A fingertip opens this lever to unlock a drive, then pulls the drive out by it with 60 N.

Datum: the axis of its 2 mm pin, and the drive's underside for heights. The lever lies across the drive's front, in a recess with room for 2.5 mm ahead of the pin. It may reach 22 mm sideways and stand between heights 0.3 and 7.9. Under it, a cheek of the latch block holds the pin: it rises to height 1.6 and reaches 7.9 mm from the pin toward the lever's free end. It opens 45° to a flat stop, which meets the side of whatever reaches rearward, about 4 mm from the pin.

A spring-loaded catch slides parallel to the shut lever, at heights 6.25 to 8.45. Its notch lies 3.6 to 7.8 mm behind the pin, with its working flank 2 mm from the pin toward the lever's free end. From 5.2 mm behind the pin, the block fills the space below the catch up to the floor of the catch's channel, at height 6.1. The catch must come in at least 2.1 mm against up to 4.4 N. Effort at the fingertip: 3 N at most.

Keep heights 1.7 to 3.2 round the pin free for a coil spring, whose legs reach 6 mm from the pin toward the lever's free end. Lights shine forward 10.53 and 14.73 mm from the pin, at height 3.46. We make 100,000 a year.

Sixty newtons on the open lever bends it to about 100 MPa where blade meets arm (42 N x 15.4 mm on a 4.4 x 3 section). Zinc stands that, and die casting gives the stepped shape.

The blade is 21.5 long and 3 thick. Its end thins to a 1 mm lip for the fingertip. Next to it, a hook face slopes at 45°, so it stands square to the pull when the lever is open.

The arm is 2.2 wide and reaches 7.5 behind the pin. Its rounded end draws the catch in by 5.7 x sin 45° = 4.0. Against 4.4 N this takes about 0.8 N at the lip. Below the catch the arm is deeper as far as 4.8 from the pin, which gives the stop more area.

The underside steps up to 3.3 round the pin to clear the spring. Two windows, tapering from 2.5 in front to 2.3 behind, pass the light. The pivot hole is 2.1, drilled after casting; draft is 1°, and the arm's root is filleted.

CAD program (FreeCAD, mm):

```python
"""Lever."""

import FreeCAD as App
import Part
from FreeCAD import Vector
from math import asin, atan2, cos, hypot, pi, radians, sin, tan

WIDTH = 38.4
EDGE = WIDTH / 2
CORNER = 0.4
LED_Z = 3.46
LED_YS = (EDGE - 14.33, EDGE - 18.53)
PIN_AT = (-10.6, EDGE - 3.8)
POCKET_DRAFT = 2
LEVER_DRAFT = 1
CHEEK_Y = 7.6
CHEEK_GAP = 0.7
LEVER_L, LEVER_T, HUB_R, LEVER_HOLE, WINDOW_D, SWING = 21.5, 3, 2.3, 2.1, 2.6, 45
LEVER_Z, SKIRT_Z, HUB_Z, HEEL_TOP, FINGER_Z, LEVER_TOP = 0.3, 1.8, 3.3, 5.75, 6.3, 7.7
LIP_L, LIP_T = 1.2, 1  # a fingertip lifts the lever by its lip
HOOK_L, HOOK_H, HOLLOW = 0.7, 1.4, (1.6, 4)  # and pulls on a hook, whose face is square to the pull when open
ARM_L, ARM_YS, HEEL = 7.5, (-2, 0.2), 4.8  # the arm draws the catch in, and lands flat on the block
FINGER_R, ROOT_R, HUB_FILLET, STEP_FILLET = 1.8, 1.5, 0.8, 0.5  # the catch snaps out onto the arm's flat, beside the heel
BACK = LEVER_T - HUB_R
COIL_R = 1.3
COIL_WIRE = 0.3
COIL_LEG = 6
LEG_X = COIL_R + COIL_WIRE / 2
LEG_ROOM = COIL_LEG + 0.8


def rounded(before, corner, after, radius):
    """The arc that rounds a corner: centre, radius (negative in a hollow), and the angles it faces."""
    heading = atan2(corner[1] - before[1], corner[0] - before[0])
    turn = (atan2(after[1] - corner[1], after[0] - corner[0]) - heading + pi) % (2 * pi) - pi
    if turn < 0:
        radius = -radius
    start = heading - pi / 2
    middle = start + turn / 2
    reach = radius / cos(turn / 2)
    return corner[0] - reach * cos(middle), corner[1] - reach * sin(middle), radius, start, start + turn


def outline(arcs, grow, z):
    """A closed wire through tangent arcs, counterclockwise, grown by an offset."""
    points = [
        [Vector(x + (r + grow) * cos(a), y + (r + grow) * sin(a), z) for a in (start, (start + end) / 2, end)]
        for x, y, r, start, end in arcs
    ]
    edges = []
    for arc, following in zip(points, points[1:] + points[:1]):
        edges.append(Part.Arc(*arc).toShape())
        if arc[2].distanceToPoint(following[0]) > 1e-5:
            edges.append(Part.LineSegment(arc[2], following[0]).toShape())
    return Part.Wire(edges)


def drafted(arcs, z, depth, angle, grow=0):
    """A prism on an outline, narrowing upwards by its draft."""
    top = grow - depth * tan(radians(angle))
    return Part.makeLoft([outline(arcs, grow, z), outline(arcs, top, z + depth)], True, True)


def tapered(at, width, height, depth, angle, radius=CORNER, end=0):
    """A rounded prism that narrows by its draft as it leaves the plane."""
    x, y = width / 2, height / 2
    corners = [(at[0] + i * x, at[1] + j * y) for i, j in ((-1, -1), (1, -1), (1, 1), (-1, 1))]
    arcs = [rounded(corners[i - 1], corners[i], corners[(i + 1) % 4], radius) for i in range(4)]
    prism = drafted(arcs, 0, depth, angle)
    if end:
        prism = prism.makeFillet(end, [e for e in prism.Edges if e.BoundBox.ZMin > depth - 0.01])
    return prism


def lever_steps():  # under the lever: room for the block's cheek, the spring, and the floor of the catch's channel
    half, skirt = LEVER_L / 2, LEG_X + HUB_Z * tan(radians(LEVER_DRAFT))
    cheek = tapered((0, half + CHEEK_Y - CHEEK_GAP - PIN_AT[1]), LEVER_L, LEVER_L, SKIRT_Z, POCKET_DRAFT)
    spring = tapered((half - skirt, half - LEG_ROOM), LEVER_L, LEVER_L, HUB_Z, LEVER_DRAFT)
    channel = tapered((HEEL + ARM_L / 2, 0), ARM_L, ARM_L, FINGER_Z, LEVER_DRAFT, 1, STEP_FILLET)
    return cheek.multiFuse([spring, channel])


def lever_windows():
    depth = LEVER_T + 2
    narrow = WINDOW_D / 2 - depth * tan(radians(POCKET_DRAFT))
    return Part.makeCompound([
        Part.makeCone(WINDOW_D / 2, narrow, depth, Vector(-HUB_R - 1, y - PIN_AT[1], LED_Z), Vector(1, 0, 0))
        for y in LED_YS
    ])


drilled = True

crest = LIP_L + HOOK_L - LEVER_L
hollow = crest + HOOK_H / tan(radians(SWING))
root, finger, tip = (BACK, ARM_YS[0]), (ARM_L, ARM_YS[0]), (ARM_L, ARM_YS[1])
corners = [
    (-HUB_R, 0), (-HUB_R, -LEVER_L), (LIP_T - HUB_R, -LEVER_L), (LIP_T - HUB_R, LIP_L - LEVER_L),
    (BACK, LIP_L - LEVER_L), (BACK, crest), (BACK - HOOK_H, hollow), (BACK - HOOK_H, hollow + HOLLOW[0]),
    (BACK, hollow + sum(HOLLOW)), root, finger, tip, (0, ARM_YS[1]),
]
radii = [0.3] * 8 + [ROOT_R, FINGER_R, 0.3]
plan = [rounded(*corners[i:i + 3], radius) for i, radius in enumerate(radii)]

# the hub, and the fillet between it and the arm
fillet_y = ARM_YS[1] + HUB_FILLET
meeting = asin(fillet_y / (HUB_R + HUB_FILLET))
plan.append(((HUB_R + HUB_FILLET) * cos(meeting), fillet_y, -HUB_FILLET, pi / 2, meeting))
plan.append((0, 0, HUB_R, meeting, pi))

# the plan holds at FINGER_Z, and the draft widens it down to the foot
spread = (FINGER_Z - LEVER_Z) * tan(radians(LEVER_DRAFT))
lever = drafted(plan, LEVER_Z, LEVER_TOP - LEVER_Z, LEVER_DRAFT, spread)

# the heel backs the arm, under the catch
heel_y = HUB_R - 0.1
inset = (HEEL_TOP - HUB_Z) * tan(radians(LEVER_DRAFT))
shrink = 1 - inset * hypot(HEEL, heel_y) / (HEEL * heel_y)
heel = Part.makeLoft([
    Part.makePolygon([Vector(0, 0, z), Vector(HEEL * k, 0, z), Vector(0, heel_y * k, z), Vector(0, 0, z)])
    for z, k in ((HUB_Z, 1), (HEEL_TOP, shrink))
], True, True)

lever = lever.fuse(heel).cut(lever_steps()).cut(lever_windows())
if drilled:
    lever = lever.cut(Part.makeCylinder(LEVER_HOLE / 2, LEVER_TOP + 1))

result = lever.removeSplitter()
Part.show(result)
```
